This hub joins a rubber tyre to the axle of a robot vacuum cleaner. Hair winding into the bearing is the usual way such wheels fail. The datum is the face of the gear case from which the axle comes.

- A bearing boss, 11.6 mm across and slightly tapered, stands 8 mm out from the case.
- The axle's knurled end, 3.6 mm in diameter, runs from 8.3 to 18.3 mm.
- The body's wall is 21.6 mm away.
- The tyre is 18.8 mm wide and 68 mm outside. Its bore is just under 54 mm unstretched, with four slots 2 mm wide and 0.9 mm deep, which run 9 mm in from the edge away from the case.
- Load 16 N on the tyre; torque up to 0.55 N m if the wheel jams.
- The same part serves both sides of the robot.
- 120,000 a year.

Hair decides the shape. The hub is a dish that swallows the bearing boss, and a ring inside it overlaps the boss by about 5 mm with a 0.9 mm gap. Hair has to turn back on itself to reach the bearing. The dish also brings the tyre close to the bearing, so the axle hardly bends.

Moulded ABS is strong enough. A jammed wheel puts 0.55 N m / 1.8 mm = 306 N on the axle's 10 mm seat, which is 2.7 MPa in shear. The seat is reamed to 3.56 mm after moulding, so that the press fit doesn't depend on shrinkage.

The 55 mm rim stretches the tyre, four keys fill its slots, and a low flange stops it on the far side. Six ribs tie the 2 mm rim to the middle.

CAD program (build123d, mm):

```python
"""Wheel hub. The gear case's face is z = 0, and distances from it run toward -z."""

import math
from build123d import *

DRAFT = 0.7
THIN_COVE = 0.8
TYRE_W = 20
TYRE_X = 109.5
RIM_D = 55
CASE_X = 120.2  # inboard face of the gear case
ADD = Mode.ADD
CUT = Mode.SUBTRACT


def outline(*corners):
    """A face through corners (x, y) or (x, y, corner radius)."""
    if sum(a[0] * b[1] - b[0] * a[1] for a, b in zip(corners, corners[1:] + corners[:1])) < 0:
        corners = corners[::-1]
    face = Face(Wire.make_polygon([c[:2] for c in corners]))
    for x, y, radius in (c for c in corners if len(c) > 2 and c[2] > 0):
        face = face.fillet_2d(radius, [face.vertices().sort_by_distance((x, y, 0))[0]])
    return face


def rectangle(xs, ys, radius=0):
    return outline((xs[0], ys[0], radius), (xs[1], ys[0], radius), (xs[1], ys[1], radius), (xs[0], ys[1], radius))


def about(half, middle=0):
    return middle - half, middle + half


def drafted(face, z0, z1, draft=DRAFT):
    """The outline at z0, drawn to z1; it narrows on the way, or widens if the draft is negative."""
    solid = Solid.extrude(Pos(0, 0, z0) * face.faces()[0], (0, 0, z1 - z0))
    if draft:
        walls = [f for f in solid.faces() if abs(f.normal_at().Z) < 1e-6]
        solid = solid.draft(walls, Plane((0, 0, z0), z_dir=(0, 0, z1 - z0)), draft)
    return solid


def pad(face, z0, z1, draft=DRAFT, mode=ADD, on=Plane.XY):
    add([on * drafted(f, z0, z1, draft) for f in face.faces()], mode=mode)


def block(xs, ys, z0, z1, radius=0, draft=DRAFT, mode=ADD, on=Plane.XY):
    pad(rectangle(xs, ys, radius), z0, z1, draft, mode, on)


def boss(places, d, z0, z1, draft=DRAFT, mode=ADD, on=Plane.XY):
    """Round posts of diameter d at z0."""
    high = abs(z1 - z0)
    tip = d / 2 - high * math.tan(math.radians(draft))
    planes = [Plane((x, y, z0), x_dir=(0.6, 0.8, 0), z_dir=(0, 0, z1 - z0)) for x, y in places]
    add([on * (Solid.make_cone(d / 2, tip, high, p) if draft else Solid.make_cylinder(d / 2, high, p)) for p in planes], mode=mode)


def bore(places, d, z0, z1, draft=0, on=Plane.XY):
    boss(places, d, z0, z1, draft, CUT, on)


def lead_in(places, d, z, toward, size=0.4, on=Plane.XY):
    """Chamfers the mouths of holes of diameter d that start at z and run toward +1 or -1."""
    boss(places, d + 2 * size, z, z + toward * (size + 0.1), 45, CUT, on)


def lathe(*corners, mode=ADD, start=-90, arc=360, at=(0, 0), on=Plane.XY):
    """Revolves a section of corners (r, z) or (r, z, corner radius)."""
    add(on * (Pos(*at) * Rot(0, 0, start) * Solid.revolve(Plane.XZ * outline(*corners), arc, Axis.Z)), mode=mode)


def level_edges(builder, z):
    """The edges that lie at height z."""
    return builder.edges().filter_by(lambda edge: all(abs((edge @ t).Z - z) < 1e-3 for t in (0, 0.4, 1)))


WHEEL_NEAR, WHEEL_FAR = TYRE_X - CASE_X + TYRE_W / 2, TYRE_X - CASE_X - TYRE_W / 2
BUSH = (4, 8, 8)
AXLE_SEAT_D = 3.6
HUB_BORE = AXLE_SEAT_D - 0.04
HUB_MOUTH = -BUSH[2] - 0.3
AXLE_FOOT = WHEEL_FAR + 2.4
drilled = True

r, near, far = RIM_D / 2, WHEEL_NEAR, WHEEL_FAR
with BuildPart() as hub:
    lathe((0, far), (r + 0.8, far, 0.6), (r + 0.8, far + 1.2), (r + 0.1, far + 1.2), (r - 0.1, near), (r - 2, near), (r - 2.2, far + 2.2), (0, far + 2.2))
    boss([(0, 0)], 7.6, far + 1, HUB_MOUTH)
    lathe((6.3, far + 1), (8.2, far + 1), (7.85, near - 2), (6.65, near - 2))  # labyrinth round the bush
    with PolarLocations(0, 6):
        block((7.2, r - 1), about(0.65), far + 1, far + 9)
    fillet(level_edges(hub, far + 2.2), THIN_COVE)
    with PolarLocations(0, 4, 15):  # keys for the tyre
        block((r - 1, r + 0.8), about(1), far + 1, far + 10)
    bore([(0, 0)], *((HUB_BORE, HUB_MOUTH, AXLE_FOOT) if drilled else (HUB_BORE - 0.3, HUB_MOUTH, AXLE_FOOT, 1.2)))
    lead_in([(0, 0)], HUB_BORE, HUB_MOUTH, -1)

result = hub.part
```
